This piece ties the output of a shoulder reducer to the cheek of a robot's fork. All distances are from the arm's mid-plane, outward.

- Reducer: output face at 83 mm, 96 across, with a 26 mm centring bore, eight M8 threads on a 68 mm circle (first at 22.5 degrees) and a 6 mm pin hole at radius 34, at 90 degrees.
- Cheek: a 90 mm bore from 85.5 to 95 mm, then a face 132 across with twelve M6 threads on a 110 mm circle (first at 15 degrees).

It passes 455 N m both ways, and about 9 kN across the axis if the arm hits an end stop. Once it is fitted, a fitter must still reach the reducer's centre with grease and a hex key. It sits behind a sealed cover. We build 300 a year.

Both neighbours are round and must share one axis, so this is a turned piece. The spigot for the reducer, the 90 mm pilot and both bearing faces are cut in one chucking.

The body reaches 12 mm through the cheek to the output face, and a 3 mm spigot enters the reducer. A flange 128 mm across and 7 mm thick lies on the cheek. Friction carries the torque. Twelve M6 at 9 kN each, friction 0.15 and 55 mm radius give 890 N m; the eight M8, at 18 kN and 34 mm, give 730. The 9 kN goes into the cheek through the pilot: over 90 × 9.5 mm that is 11 MPa.

I choose C45, because eight M8 heads press on it close together; it is blackened, which is enough behind a cover. The pin's hole is reamed right through. An M16 thread in the middle gives grease and key their way in, and a plug closes it.

CAD program (OpenSCAD, mm):

```openscad
/*
Drive hub, between reducer (unit 2) and cheek.

z = 0 is the cheek's face, 95 mm from the arm's mid-plane, and +z points outward. The output face lies on z = -12;
OUTPUT_AT gives it as -83, as this side of the arm counts as negative there.
*/

$fn = 96;
eps = 0.01;

FIT = 0.04;  // off the shaft of a locating fit
LEAD_IN = 0.5;
CLEARANCE = [[6, 6.6], [8, 9]];
SHOULDER_SEAT = 95;

// Unit 2
UNIT_BORE = 26;  // through the output
UNIT_OUT_BOLTS = [68, 8, 8];  // circle, count, thread
UNIT_DOWEL = [6, 34];  // diameter, radius

OUTPUT_AT = -83;  // the output face, along its axis
HUB_D = 90;
HUB_FLANGE_D = 128;
HUB_FLANGE_T = 7;
HUB_BOLTS = [110, 12, 6];
SPIGOT_H = 3;
HUB_PORT = 16;  // for grease, and for the screw that holds motor 2 in its wave generator

HUB_LENGTH = SHOULDER_SEAT + OUTPUT_AT;

// The corners of a lead-in at the end z of a shaft that runs on toward way.
function shaft_end(d, z, way = 1) = [[d - 2 * LEAD_IN, z], [d, z + way * LEAD_IN]];

HUB_PROFILE = concat(
    [[0, -HUB_LENGTH - SPIGOT_H]],
    shaft_end(UNIT_BORE - FIT, -HUB_LENGTH - SPIGOT_H),
    [[UNIT_BORE - FIT, -HUB_LENGTH]],
    shaft_end(HUB_D - FIT, -HUB_LENGTH),
    [[HUB_D - FIT, 0], [HUB_FLANGE_D, 0],
     [HUB_FLANGE_D, HUB_FLANGE_T - LEAD_IN], [HUB_FLANGE_D - 2 * LEAD_IN, HUB_FLANGE_T],
     [0, HUB_FLANGE_T]]
);

// Revolves a profile of [diameter, height] corners about the z axis.
module turned(corners) {
    rotate_extrude($fn = 240)
        polygon([for (c = corners) [c[0] / 2, c[1]]]);
}

// A through hole, down from the flange's top.
module top_hole(d, depth) {
    translate([0, 0, HUB_FLANGE_T - depth - eps])
        cylinder(d = d, h = depth + 2 * eps);
}

// Clearance holes on a bolt circle; none lies on the +x axis.
module top_holes(bolts, depth) {
    for (k = [0 : bolts[1] - 1])
        rotate([0, 0, (k + 0.5) * 360 / bolts[1]])
            translate([bolts[0] / 2, 0, 0])
                top_hole(lookup(bolts[2], CLEARANCE), depth);
}

difference() {
    turned(HUB_PROFILE);
    top_holes(HUB_BOLTS, HUB_FLANGE_T);
    top_holes(UNIT_OUT_BOLTS, HUB_FLANGE_T + HUB_LENGTH);
    translate([0, UNIT_DOWEL[1], 0])
        top_hole(UNIT_DOWEL[0], HUB_FLANGE_T + HUB_LENGTH);
    top_hole(HUB_PORT, HUB_FLANGE_T + HUB_LENGTH + SPIGOT_H);
}
```
